The tool flange of a robot arm turns in a crossed roller bearing at the very tip of the wrist. This piece closes the tip: it keeps the bearing in, the grease behind it and coolant out.

Datum is the front face of the wrist's nose, 76 mm across; z points to the tool. The bearing's outer ring, Ø55, stands 2 mm out of that face. The nose has four 4.5 mm through holes on Ø67 at 45°, with M4 threads behind them. The flange passes through as a Ø50 cylinder and ends at z 13.9; tools need at least 5 mm of it free. A seal of 50 × 58 × 4 runs on it. With the tool at zero, a 4 mm gauge pin must find its place at radius 33.5, 0°, in line with the dowel hole in the flange's face.

Payload is 6 kg, 100 mm ahead of the flange. We build 400 arms yearly.

Clamping the bearing comes first. The recess for its ring is 1.8 mm deep against the 2 mm that stand out, so the screws press on the ring and leave a 0.2 mm joint, which is closed with liquid gasket. A lip with a 51 mm bore bears on the ring and clears the turning flange by 0.5 mm all round.

In front of the lip, a 58 mm bore, 4 mm deep, takes the seal. That makes the cover 8.2 mm thick, and 5.5 mm of the flange stay free for the tool's pilot.

Four counterbores of 7.4 mm sink the M4 heads flush. Between the seal's bore and the 76 mm rim they leave only 0.8 mm on each side, which is one reason for steel: C45, turned in two chuckings, drilled and painted. A reamed 4 mm hole takes the gauge pin.

The model, in CadQuery:

```python
"""Nose cover. z = 0 is its rear face, which stands 0.2 mm in front of the nose's front face, the brief's datum; z points to the tool."""

import cadquery as cq

NIP = 0.2  # stays open beside a crossed roller bearing's ring, so that the screws clamp the ring itself
BEARING_OUTSIDE = 55
BEARING_WIDTH = 10
NOSE_D = 76
NOSE_PCD = 67
NOSE_SEAT = 8
NOSE_COVER_THICK = 8.2
EDGE = 0.3

seat_r = BEARING_OUTSIDE / 2
lip_r = 51 / 2
recess_r = 58 / 2
lip_z = BEARING_WIDTH - NOSE_SEAT - NIP
recess_z = lip_z + 2.4

# (radius, z), with a lead-in chamfer on each edge that stands proud
half_section = [
    (NOSE_D / 2 - EDGE, 0),
    (NOSE_D / 2, EDGE),
    (NOSE_D / 2, NOSE_COVER_THICK - EDGE),
    (NOSE_D / 2 - EDGE, NOSE_COVER_THICK),
    (recess_r + EDGE, NOSE_COVER_THICK),
    (recess_r, NOSE_COVER_THICK - EDGE),
    (recess_r, recess_z),
    (lip_r + EDGE, recess_z),
    (lip_r, recess_z - EDGE),
    (lip_r, lip_z + EDGE),
    (lip_r + EDGE, lip_z),
    (seat_r, lip_z),
    (seat_r, EDGE),
    (seat_r + EDGE, 0),
]

cover = cq.Workplane("XZ").polyline(half_section).close().revolve(360, (0, 0), (0, 1))

# screw holes
cover = (
    cover.faces(">Z")
    .workplane(origin=(0, 0, 0))
    .polarArray(NOSE_PCD / 2, 45, 360, 4)
    .cboreHole(4.5, 7.4, 4)
)

# zero hole, in line with the flange's dowel hole
cover = (
    cover.faces(">Z")
    .workplane(origin=(0, 0, 0))
    .pushPoints([(NOSE_PCD / 2, 0)])
    .hole(4)
)

result = cover
```
